The moving block of a linear module carries 300 N, down or sideways, and takes 341 N from a 12 mm screw of 10 mm lead through 2.4 mm balls on a 12.5 mm circle. Heights are from the rail's seating face, widths from the centre plane: screw axis 23; 4 mm guide balls 19.75 out at 12.75 and 19.25, the upper rows carrying weight, turned back 6.5 mm further in by end caps; channel 40 wide with screw heads up to 8. Each cap has M2.5 screws at 9.3 out, 28.3 high and 7 out, 12.5 high, and 2.56 mm pegs at 13 out, 24 high; a plug 13.4 mm long, 10 x 4.2 mm, lifts the nut's balls at each end, 39 degrees below level. The load's four M5 screws, on 30 x 23 mm, and a sensor flag's two M3 screws enter the top at 33; length is limited to 53 mm, and 3,000 are made yearly.

Guide and nut both need hard tracks in one block, so I cut the nut's thread directly in it. That saves a separate nut and the joint between them. 16MnCr5 is milled and turned soft, case hardened, then lapped in the nut and ground on the raceways.

The body is 51 mm long and 39 mm wide, 0.5 mm clear of each wall, and starts at 8.5 mm, above the screw heads. Four R2.12 raceways have offset centres, so the balls bear at 45 degrees. They widen slightly over 4 mm at each end, so balls take up load gradually. About ten per row then carry fully: a centred load puts 300 / (20 x 0.707) = 21 N on each.

Return bores of 4.3 mm lie 6.5 mm inside the raceways. The nut is a 12.8 mm bore with a gothic groove, which takes thrust both ways; a 2.7 mm bore below it brings the balls back. Round-ended recesses take the plugs. The M5 threads are 8 mm deep.

The model, in CadQuery:

```python
"""Slider."""

from math import atan2, cos, degrees, hypot, pi, radians, sin, sqrt, tan

import cadquery as cq

PITCH = {2.5: 0.45, 3: 0.5, 4: 0.7, 5: 0.8}
TAP_DRILL = {2.5: 2.05, 3: 2.5, 4: 3.3, 5: 4.2}
CONFORMITY, TRACK_GAP = 0.53, 0.002  # radius of each arc over the ball's diameter, and the gap at the contacts
AXIS_H = 23  # the screw's axis, above the rail's seating face (z = 0)
GUIDE_BALL_D, RACE_Y, RACE_Z, ROW_PITCH = 4, 19.75, 16, 6.5
CROWN = [(0, 0.35), (0.6, 0.015), (4, 0)]  # the slider's raceways, from each end: how far in, and how much wider
TURN_R = 3.25
GUIDE_RETURN_D = 4.3
RETURN_MOUTH_D = 4.7
ROW_Z = (RACE_Z - ROW_PITCH / 2, RACE_Z + ROW_PITCH / 2)
RACE_R = CONFORMITY * GUIDE_BALL_D
TURN_Y = RACE_Y - TURN_R
RETURN_Y = TURN_Y - TURN_R
LEAD = 10
NUT_BALL_D = 2.4
BALL_CIRCLE_R = 6.25
FLANK_ANGLE = 55  # from the root: here the arcs run out into straight flanks, which ease the lands
NUT_BORE_D = 12.8
NUT_RETURN_D = 2.7
LIFT = 7.6
RECESS_X, RECESS_W, RECESS_L, RECESS_WALL = 12, 4.4, 9.8, 7.55
LIFT_ANGLE = degrees(atan2(LIFT, BALL_CIRCLE_R))
EXIT_ANGLE = -90 - LIFT_ANGLE
NUT_RETURN_Z = AXIS_H - hypot(LIFT, BALL_CIRCLE_R)
SLIDER_L, SLIDER_W, SLIDER_TOP_W = 51, 39, 37
SLIDER_LOW, SLIDER_STEP, SLIDER_H, SLIDER_CHAMFER = 8.5, 24, 33, 0.5
LOAD_HOLES, LOAD_THREAD = (30, 23), 8  # M5
FLAG_HOLES, FLAG_Y, FLAG_THREAD = 8, -15, 4.5  # M3 for the optional sensor flag
CAP_SCREW_UPPER, CAP_SCREW_LOWER = (9.3, 28.3), (7, 12.5)
CAP_THREAD = 5.8
PEG_AT = (13, 24)
PEG_HOLE_D = 2.5
PEG_HOLE_L = 2.5
SIDES = (1, -1)
CAP_SCREWS = [(side * y, z) for y, z in (CAP_SCREW_UPPER, CAP_SCREW_LOWER) for side in SIDES]
PEGS = [(side * PEG_AT[0], PEG_AT[1]) for side in SIDES]
RETURN_BORES = [(side * RETURN_Y, z) for side in SIDES for z in ROW_Z]
ENDS = (0, 180)  # turns about z


def drill_depth(size, thread):
    """A tap hole runs two pitches past its thread."""
    return thread + 2 * PITCH[size]


def blind_hole(d, depth, thread_d=0, thread=0):
    """The room of a drilled hole below z = 0, with its point and its thread."""
    mouth = [(thread_d / 2, 0), (thread_d / 2, -thread), (d / 2, -thread)] if thread else [(d / 2, 0)]
    points = [(0, 0), *mouth, (d / 2, -depth), (0, -depth - d / 2 * tan(radians(20)))]
    return cq.Workplane("XZ").polyline(points).close().revolve(360, (0, 0, 0), (0, 1, 0)).val()


def tapped(size, thread):
    return blind_hole(TAP_DRILL[size], drill_depth(size, thread), size, thread)


def at_points(places, tool):
    """Copies of a tool at the points of a workplane."""
    return places.eachpoint(lambda loc: tool.moved(loc), True)


def arch(ball_d):
    """Radius of a track's arcs, and how far their centres lie off the ball's, each way."""
    radius = CONFORMITY * ball_d
    return radius, (radius - ball_d / 2 - TRACK_GAP) / sqrt(2)


def track_section(plane):
    """The gothic arches of screw and nut, which a ball runs between; x lies across the track."""
    radius, offset = arch(NUT_BALL_D)
    flank = radians(FLANK_ANGLE)
    root, side = sqrt(radius**2 - offset**2) - offset, (radius - offset * cos(flank)) / sin(flank) - offset
    (cx, cy), (rx, ry) = [(radius * sin(angle) - offset, radius * cos(angle) - offset) for angle in (pi / 4, flank)]
    return (
        cq.Workplane(plane)
        .moveTo(0, root)
        .threePointArc((cx, cy), (rx, ry))
        .lineTo(side, 0)
        .lineTo(rx, -ry)
        .threePointArc((cx, -cy), (0, -root))
        .threePointArc((-cx, -cy), (-rx, -ry))
        .lineTo(-side, 0)
        .lineTo(-rx, ry)
        .threePointArc((-cx, cy), (0, root))
        .close()
    )


def race_centres():
    """Centres (y, z) of the slider's raceways."""
    offset = arch(GUIDE_BALL_D)[1]
    return [(side * (RACE_Y + offset), RACE_Z + up * (ROW_PITCH / 2 - offset)) for side in SIDES for up in SIDES]


def race_profile(start, end, easing):
    """A raceway's radius along x, eased at both ends."""
    return [(start + x, RACE_R + more) for x, more in easing] + [(end - x, RACE_R + more) for x, more in reversed(easing)]


def raceway(start, end, easing):
    """The room of one raceway, about the x axis."""
    points = [(start, 0), *race_profile(start, end, easing), (end, 0)]
    return cq.Workplane("XY").polyline(points).close().revolve(360, (0, 0, 0), (1, 0, 0))


def ball_groove(start, turns):
    """One-turn lengths of the ball track about the screw's axis; it passes +z at every whole lead."""
    path = cq.Workplane(obj=cq.Wire.makeHelix(LEAD, LEAD, BALL_CIRCLE_R))
    around = 2 * pi * BALL_CIRCLE_R
    across = cq.Plane(origin=(BALL_CIRCLE_R, 0, 0), xDir=(0, LEAD, -around), normal=(0, around, LEAD))
    turn = track_section(across).sweep(path, isFrenet=True).val()
    return [
        turn.moved(cq.Plane(origin=(start + k * LEAD, 0, AXIS_H), xDir=(0, 0, 1), normal=(1, 0, 0)).location)
        for k in range(turns)
    ]


def slider_section():
    """The outline of the slider across the rail."""
    right = [
        (SLIDER_W / 2 - SLIDER_CHAMFER, SLIDER_LOW),
        (SLIDER_W / 2, SLIDER_LOW + SLIDER_CHAMFER),
        (SLIDER_W / 2, SLIDER_STEP),
        (SLIDER_TOP_W / 2, SLIDER_STEP),
        (SLIDER_TOP_W / 2, SLIDER_H - SLIDER_CHAMFER),
        (SLIDER_TOP_W / 2 - SLIDER_CHAMFER, SLIDER_H),
    ]
    return right + [(-y, z) for y, z in reversed(right)]


half = SLIDER_L / 2
slider = (
    cq.Workplane("YZ")
    .polyline(slider_section())
    .close()
    .pushPoints(RETURN_BORES)
    .circle(GUIDE_RETURN_D / 2)
    .pushPoints([(0, AXIS_H)])
    .circle(NUT_BORE_D / 2)
    .pushPoints([(0, NUT_RETURN_Z)])
    .circle(NUT_RETURN_D / 2)
    .extrude(half, both=True)
)

room = raceway(-half, half, CROWN)
for y, z in race_centres():
    slider = slider.cut(room.translate((0, y, z)))

recess = (
    cq.Workplane("YZ", origin=(RECESS_X, 0, 0))
    .center(RECESS_WALL - RECESS_W / 2, RECESS_L / 2)
    .slot2D(RECESS_L + RECESS_W, RECESS_W, 90)
    .extrude(half - RECESS_X)
    .rotate((0, 0, 0), (1, 0, 0), EXIT_ANGLE)
    .translate((0, 0, AXIS_H))
)
end_face = cq.Workplane("YZ", origin=(half, 0, 0))
cap_screws = at_points(end_face.pushPoints(CAP_SCREWS), tapped(2.5, CAP_THREAD))
pegs = at_points(end_face.pushPoints(PEGS), blind_hole(PEG_HOLE_D, PEG_HOLE_L))
countersink = cq.Solid.makeCone(
    RETURN_MOUTH_D / 2, 0, RETURN_MOUTH_D / 2 / tan(radians(30)), cq.Vector(0, 0, 0), cq.Vector(0, 0, -1)
)
mouths = at_points(end_face.pushPoints(RETURN_BORES), countersink)
for end in ENDS:
    for tool in (recess, cap_screws, pegs, mouths):
        slider = slider.cut(tool.rotate((0, 0, 0), (0, 0, 1), end))

load_holes = cq.Workplane("XY", origin=(0, 0, SLIDER_H)).rarray(*LOAD_HOLES, 2, 2)
slider = slider.cut(at_points(load_holes, tapped(5, LOAD_THREAD)))
flag_holes = cq.Workplane("XY", origin=(0, FLAG_Y, SLIDER_H)).rarray(FLAG_HOLES, 1, 2, 1)
slider = slider.cut(at_points(flag_holes, tapped(3, FLAG_THREAD)))

for turn in ball_groove(-3 * LEAD, 6):
    slider = slider.cut(cq.Workplane(obj=turn), clean=False)

result = slider
```
